- Job: sits between two motor cases and the front leaf of a steel spring clip, so that the clip holds both cases without slipping or scratching.
- Datum: the wheel axle, at the middle between the cases; x sideways, z up.
- The cases' flat front faces run from x = 2.5 to 42.5 on each side, and from z = -10 to 31.
- The clip's leaf is 51 mm wide, centred, and starts at z = 2.8. It stands 0.8 mm off the cases.
- A wooden stick 2 mm thick runs forward between the cases, with its upper edge at z = 0.8.
- A wooden nose must touch the leaf between z = 21.8 and 25.8, at x = 0.
- Indoor use, 100 a year.

The part has to fill a 0.8 mm gap under constant light pressure, hold two separate cases in line and grip smooth plastic and paint. Double-sided foam 1 mm thick does this; the clip squeezes it by 0.2 mm.

One piece bridges both cases, so it also ties them together. At 59 mm it shows 4 mm beyond the leaf on each side, and a clip set slightly off centre still lands on foam. It is 21 mm high, centred at z = 10, so it ends at 20.5, below the nose that needs bare steel.

The lower edge would run into the stick. A notch 3.2 mm wide and 1.6 mm deep clears it. A laser cuts outline and notch in one pass without a die. The corners are rounded to 0.6 mm.

CAD program (CadQuery, mm):

```python
"""Front tape. Bridges both motor cases, and is notched over the wooden stick.

Here x is sideways, y up and z forward from the cases' front faces; the origin lies 10 mm above the axle.
"""

import cadquery as cq

TAPE_T = 1
TAPE_L = 59
TAPE_H = 21
TAPE_CORNER, TAPE_NOTCH = 0.6, 3.2

notch = (
    cq.Workplane("XY")
    .center(0, -TAPE_H / 2)
    .rect(TAPE_NOTCH, TAPE_NOTCH)
    .extrude(TAPE_T)
    .edges("|Z")
    .fillet(TAPE_CORNER)
)

pad = (
    cq.Workplane("XY")
    .rect(TAPE_L, TAPE_H)
    .extrude(TAPE_T)
    .edges("|Z")
    .fillet(TAPE_CORNER)
    .cut(notch)
)

result = pad
```
